We need the body of a fanless servo motor, 2,000 a year, that grips a steel stator core 160.26 ±0.06 mm across and 200 mm long, carries its 110 N m and sheds about 560 W into 40 °C air while running 100 K above assembly temperature. Measured from the front face, the core lies from 58 to 258 mm, with 8.1 mm wide, 2.5 mm deep notches facing down at 109 and 209 mm for locking pins, and the end shields sit 340 mm apart on 159.96 mm spigots 8 mm long, each held by four M8 screws at radius 88 mm on the diagonals. M12 bolt heads need room behind the front shield at radius 107.5 mm on the same diagonals; on top go a terminal box at 310.5 mm (four M4 on a 40 mm square), a 21 mm lead hole at 316.5 mm and an M5 earth screw at 298.5 mm, and two M8 lifting eyes with 36 mm rings need a place.

Heat and a constant core diameter suit a 6063-T6 extrusion, with fins running lengthwise. It is 191 mm across, and sixteen slots 7 mm deep add about 224 mm to a 764 mm outline.

The corners step in by 30.5 mm, which leaves an M12 head 2 mm of room at each wall. The same ledges carry the lifting eyes, set diagonally and far enough out for their rings to turn.

The bore is extruded at 157 mm and machined to 160 mm for 258 mm from the front, so a 1.5 mm step stops the core. Warm aluminium outgrows the core by 160 × 11.5e-6 × 100 = 0.184 mm. The smallest core, 160.20 mm, starts with 0.20 mm of interference in a 160.00 mm bore and keeps 0.016 mm, or about 0.8 MPa; at a friction of 0.15 that holds 0.8 × π × 160 × 200 × 0.15 × 0.08 = 965 N m. A bore 0.02 mm oversize would let that core go loose, so the drawing must hold the bore to 160 +0/−0.03 mm, which still admits the 159.96 mm spigots. Two 7.97 mm holes from below take 8 mm dowels in case the housing overheats. A second 160 mm seat, 12 mm deep, takes the rear spigot. The wall is about 17 mm under the box, so the M4 and M5 threads stay blind and tight.

The part in build123d (millimetres):

```python
"""Housing. Its front face is z = 0, the rear is toward -z and the top toward +y.
Places given as x count from the front shield's outer face, FLANGE_T ahead of the housing, and are negative toward the rear."""

import math
from build123d import *

PITCH = {3: 0.5, 4: 0.7, 5: 0.8, 6: 1.0, 8: 1.25, 12: 1.75, 20: 1.5, 30: 1.5}
DRILL_POINT, DRILL_PAST = 140, 3  # tap drills go three pitches past the thread
LEAD_IN = 0.5
DIAGONALS = (45, 135, 225, 315)
FLANGE_T = 18
TIE_R = 88
TIE_DEPTH = 19
HOUSING, HOUSING_L, LEDGE, LEDGE_R = 191, 340, 65, 10
FIN_SLOT_AT, FIN_SLOT_W, FIN_SLOT_DEPTH = (50, 59), 6, 7
FLUTE_AT, FLUTE_W, FLUTE_DEPTH = 39, 5, 2
BORE, BORE_CHAMFER, EXTRUDED_BORE, REAR_SEAT_L = 160, 1, 157, 12
EYE_RING, EYE_ROOM = 36, 0.6  # the ring of a lifting eye, and its room to turn beside the wall
EYE_Y = LEDGE + EYE_ROOM + EYE_RING / 2
EYES, EYE_FACE_D, EYE_FACE_DEPTH, EYE_DEPTH = ((-242, -EYE_Y), (-78, EYE_Y)), 21, 0.5, 16  # M8 for DIN 580 lifting eyes
STACK_X = -76
STACK_L = 200
STATOR_SEAT_L = STACK_L - STACK_X - FLANGE_T  # to the shoulder on which the stack stops
DOWEL_HOLE = 7.97
DOWELS_X = (-127, -227)
NOTCH = (8.1, 2.5)
DOWEL_TIP = BORE / 2 - NOTCH[1]
BOX_X = -328.5
FOOT_PITCH = 40
LEAD_HOLE, LEAD_X = 21, BOX_X - 6
EARTH_X = BOX_X + 12
EARTH_DEPTH = 10
DEPTH = {3: 7, 4: 9, 5: 13, 6: 11}  # of tapped holes


def polar(r, angle):
    return r * math.cos(math.radians(angle)), r * math.sin(math.radians(angle))


def circle_of(r, angles=DIAGONALS):
    return [polar(r, a) for a in angles]


def square_of(pitch):
    return [(x * pitch / 2, y * pitch / 2) for x, y in ((1, 1), (-1, 1), (-1, -1), (1, -1))]


def lean(height, draft):
    return height * math.tan(math.radians(draft))


FOOT_SCREWS = [(BOX_X + x, y) for x, y in square_of(FOOT_PITCH)]


def outline(rows):
    """A turned outline as (radius, z) points, with its chamfers."""
    points, out = [Vector(row[0] / 2, row[1]) for row in rows], []
    for k, (row, p) in enumerate(zip(rows, points)):
        ends = [p + (points[j % len(rows)] - p).normalized() * row[2] for j in (k - 1, k + 1)] if len(row) > 2 else [p]
        out += [(e.X, e.Y) for e in ends]
    return out


class Turned(BasePartObject):
    """An outline revolved about z."""

    def __init__(self, rows, mode=Mode.ADD):
        section = Face(Wire.make_polygon([(r, 0, z) for r, z in outline(rows)]))
        super().__init__(Solid.revolve(section, 360, Axis.Z), mode=mode)


class TappedHole(Turned):
    """A blind thread at its major diameter, and the tap drill's hole beyond it."""

    def __init__(self, d, depth):
        core, floor = round(d - PITCH[d], 1), -depth - DRILL_PAST * PITCH[d]
        super().__init__([(0, 0), (d, 0), (d, -depth), (core, -depth), (core, floor), (0, floor - lean(core / 2, 90 - DRILL_POINT / 2))], Mode.SUBTRACT)


UP = (Align.CENTER, Align.CENTER, Align.MIN)
DOWN = (Align.CENTER, Align.CENTER, Align.MAX)


def from_below(points, z):
    return [Pos(x, y, z) * Rot(180, 0, 0) for x, y in points]


def from_above(points, z):
    return [Pos(x, y, z) for x, y in points]


def on_housing(x, y, height=HOUSING / 2):
    """A place on the housing's top, in the housing's own coordinates."""
    return y, height, x + FLANGE_T


def housing_section():
    with BuildSketch() as section:
        Rectangle(HOUSING, 2 * LEDGE)
        Rectangle(2 * LEDGE, HOUSING)
        level = lambda h: [v for v in section.vertices() if abs(max(abs(v.X), abs(v.Y)) - h) < 0.01]
        fillet(level(LEDGE), LEDGE_R)
        with PolarLocations(HOUSING / 2, 4):
            with Locations(*[(0, side * y) for y in FIN_SLOT_AT for side in (1, -1)]):
                Rectangle(2 * FIN_SLOT_DEPTH, FIN_SLOT_W, mode=Mode.SUBTRACT)
            with Locations((0, FLUTE_AT), (0, -FLUTE_AT)):
                Rectangle(2 * FLUTE_DEPTH, FLUTE_W, mode=Mode.SUBTRACT)
        fillet(level(HOUSING / 2), 1)
        fillet(level(HOUSING / 2 - FIN_SLOT_DEPTH) + level(HOUSING / 2 - FLUTE_DEPTH), 0.6)
        Circle(EXTRUDED_BORE / 2, mode=Mode.SUBTRACT)
    return section.sketch


top = lambda *place: Plane(on_housing(*place), z_dir=(0, 1, 0))
with BuildPart() as housing:
    extrude(housing_section(), -HOUSING_L, dir=(0, 0, 1))
    for end, depth in ((Pos(0, 0, 0), STATOR_SEAT_L), (Pos(0, 0, -HOUSING_L) * Rot(180, 0, 0), REAR_SEAT_L)):
        with Locations(end):
            CounterSinkHole(BORE / 2, BORE / 2 + BORE_CHAMFER, depth, 90)
    with Locations(*from_above(circle_of(TIE_R), 0), *from_below(circle_of(TIE_R), -HOUSING_L)):
        TappedHole(8, TIE_DEPTH)
    with Locations(*[top(x, y, LEDGE - EYE_FACE_DEPTH) for x, y in EYES]):
        Cylinder(EYE_FACE_D / 2, LEDGE_R, align=UP, mode=Mode.SUBTRACT)
        TappedHole(8, EYE_DEPTH)
    with Locations(*[top(x, y) for x, y in FOOT_SCREWS]):
        TappedHole(4, DEPTH[4])
    with Locations(top(EARTH_X, 0)):
        TappedHole(5, EARTH_DEPTH)
    with Locations(*[top(x, 0, -DOWEL_TIP) for x in DOWELS_X]):
        Cylinder(DOWEL_HOLE / 2, HOUSING / 4, align=DOWN, mode=Mode.SUBTRACT)
    with Locations(top(LEAD_X, 0)):
        CounterSinkHole(LEAD_HOLE / 2, LEAD_HOLE / 2 + LEAD_IN, HOUSING / 4, 90)

result = housing.part
```
